In a sausage stuffer the meat canister hangs between two pairs of upright rods. This part bridges one pair and carries one peg.

Requirements, measured from the midpoint between the rods at peg height:
- Rods 9 mm in diameter, at 50 mm to front and rear. The part lies against their inner side and is permanently joined to them.
- The peg is an M8 screw, 14 mm to the front. Its 13 mm head is on the inner face; a dome nut, 13 mm across flats, is outside.
- The canister's bracket passes 0.9 mm inside the inner face.
- Two of the four in each machine also carry a 7.1 mm welded pin on the inner face, 41 mm to the rear and 3 mm up.
- Worst load: 2,250 N straight down on the peg.
- Wet, salty, washed daily. Yearly need: 12,000.

The strap is a beam on two rods. At the peg the moment is 2,250 × 36 × 64/100 = 51.8 N m. A 304 strip 2.5 mm thick and 36 mm high, less its 8.5 mm hole, sees about 97 MPa, under half of yield.

It is 104 mm long, so it runs 2 mm past each rod's centre line and leaves an edge to weld.

At 12,000 a year it is stamped, and the same stroke can form ribs. Two of them, 84 mm long and 1.5 mm high, stiffen the thin strip against sideways bending. They rise outward, because only 0.9 mm is free inside.

They lie 11.5 mm above and below the centre. That leaves a flat band of about 16 mm, enough for the peg's head, the dome nut's 15 mm corners and the welded pin. The outline's corners are rounded to 1.5 mm.

The part in CadQuery (millimetres):

```python
"""Strap, laid on its inner face: x runs along its height, y to the rear, z outward.

The origin is midway between the rods at peg height, on the inner face.
"""

import cadquery as cq

PLATE_T = 2.5  # thickness of the strip
ROD_Y = 50
M8_CLEAR = 8.5
SIDE_L = 2 * ROD_Y + 4  # length of the strap, which laps the rods
STRAP_H, STRAP_R, RIB_Z, RIB_L, RIB_W, RIB_H = 36, 1.5, 11.5, 84, 3.7, 1.5
AXIS_Y = -14  # of the peg

# RIB_L and RIB_W are at the crest; the 45 degree flanks widen the foot
ribs = (
    cq.Workplane("XY")
    .pushPoints([(-RIB_Z, 0), (RIB_Z, 0)])
    .slot2D(RIB_L + 2 * RIB_H, RIB_W + 2 * RIB_H, 90)
    .extrude(RIB_H, taper=45)
)

strap = (
    cq.Workplane("XY")
    .rect(STRAP_H, SIDE_L)
    .extrude(PLATE_T)
    .edges("|Z")
    .fillet(STRAP_R)
    .faces(">Z")
    .workplane(origin=(0, 0, 0))
    .pushPoints([(0, AXIS_Y)])
    .hole(M8_CLEAR)
    .union(ribs.translate((0, 0, PLATE_T)))
    .cut(ribs)
)

result = strap
```
